Twenty times a year we need the hub that carries one side of a powered prosthetic forearm on its elbow bearing, and at the same time houses the bearings of the fast input shaft on the same axis. Measured outward from the elbow's mid-plane, the elbow bearing (30 x 42 x 7 mm) begins at 15 mm, and two shaft bearings (6 x 13 x 5 mm) fill 16 to 26 mm. The forearm's side plate is 4 mm thick with its inner face at 24 mm. It has a 17 mm reamed hole and three countersunk holes for M2.5 screws on a 24 mm circle. A spinning reducer part ends at 13.5 mm and a pulley begins at 28.5 mm. The elbow bearing carries up to about 200 N, and the shaft turns at up to 5,250 rpm.

The shaft only runs true if its bearings, the elbow bearing and the plate share one axis. So I make a single turned piece and cut all three seats in one chucking. In 7075 it is light, and its small threads hold.

The outer seat is 30.01 mm, a light press in the bearing, with a 33 mm shoulder 1 mm thick behind it. At 24 mm the hub steps down to a spigot that centres in the plate's hole. Three blind M2.5 threads, 5 mm deep, take the plate's screws.

Inside, a 12.99 mm bore holds both shaft bearings against a lip of 11 mm bore. A snap ring in a 13.6 mm groove closes the other end, and 1.7 mm of wall remains outside that groove. The hub runs from 14 to 28 mm, which leaves 0.5 mm to the moving parts at either end.

CAD program (OpenSCAD, mm):

```openscad
// Input hub.

$fn = 96;

eps = 0.01;

SEAT = 0.01;
SLIP = 0.04;
LEAD = 0.4;
BORE_LEAD = 0.2;

// Bearings: bore, outside diameter, width
ELBOW_BEARING = [30, 42, 7];  // 6806
SHAFT_BEARING = [6, 13, 5];   // 686
INPUT_BEARING_AT = 15;
HUB_SEAT_D = ELBOW_BEARING[0] + SEAT;
HUB_SHOULDER_D = ELBOW_BEARING[0] + 3;
PLATE_IN = 24;
PLATE_THICK = 4;
PLATE_OUT = PLATE_IN + PLATE_THICK;
SHAFT_SHOULDER = 16;
HUB_RING = [11, 13.6, 1];
RING_PLAY = 0.1;
SHAFT_BEARING_END = SHAFT_SHOULDER + 2 * SHAFT_BEARING[2];
HUB_GROOVE = [SHAFT_BEARING_END, SHAFT_BEARING_END + HUB_RING[2] + RING_PLAY];
HUB_BORE = SHAFT_BEARING[1] - SEAT;
HUB_THROUGH_D = SHAFT_BEARING[1] - 2;
INPUT_SPIGOT_D = 17;
SPIGOT_D = INPUT_SPIGOT_D - SLIP;

// M2.5 tapped holes
INPUT_SCREWS = 3;
INPUT_SCREWS_R = 12;
SCREW_D = 2.5;
SCREW_PITCH = 0.45;
SCREW_DEPTH = 5;

// The turned piece, as [radius, z]
INPUT_HUB = [
    [HUB_THROUGH_D / 2, INPUT_BEARING_AT - 1],
    [HUB_SHOULDER_D / 2, INPUT_BEARING_AT - 1],
    [HUB_SHOULDER_D / 2, INPUT_BEARING_AT],
    [HUB_SEAT_D / 2, INPUT_BEARING_AT],
    [HUB_SEAT_D / 2, PLATE_IN - LEAD],
    [HUB_SEAT_D / 2 - LEAD, PLATE_IN],
    [SPIGOT_D / 2, PLATE_IN],
    [SPIGOT_D / 2, PLATE_OUT - LEAD],
    [SPIGOT_D / 2 - LEAD, PLATE_OUT],
    [HUB_BORE / 2 + BORE_LEAD, PLATE_OUT],
    [HUB_BORE / 2, PLATE_OUT - BORE_LEAD],
    [HUB_BORE / 2, HUB_GROOVE[1]],
    [HUB_RING[1] / 2, HUB_GROOVE[1]],
    [HUB_RING[1] / 2, HUB_GROOVE[0]],
    [HUB_BORE / 2, HUB_GROOVE[0]],
    [HUB_BORE / 2, SHAFT_SHOULDER],
    [HUB_THROUGH_D / 2, SHAFT_SHOULDER]
];

// A blind tapped hole, down from z = 0, with its pilot and drill point
module tapped_hole(d, pitch, depth) {
    pilot_d = d - pitch;
    // How deep the drill goes at its full size.
    pilot_depth = depth + 2.5 * pitch;

    rotate_extrude()
        polygon([
            [0, eps],
            [d / 2, eps],
            [d / 2, -depth],
            [pilot_d / 2, -depth],
            [pilot_d / 2, -pilot_depth],
            [0, -pilot_depth - 0.3 * pilot_d]
        ]);
}

difference() {
    rotate_extrude()
        polygon(INPUT_HUB);

    for (k = [0 : INPUT_SCREWS - 1])
        rotate([0, 0, 360 * k / INPUT_SCREWS])
            translate([INPUT_SCREWS_R, 0, PLATE_IN])
                tapped_hole(SCREW_D, SCREW_PITCH, SCREW_DEPTH);
}
```
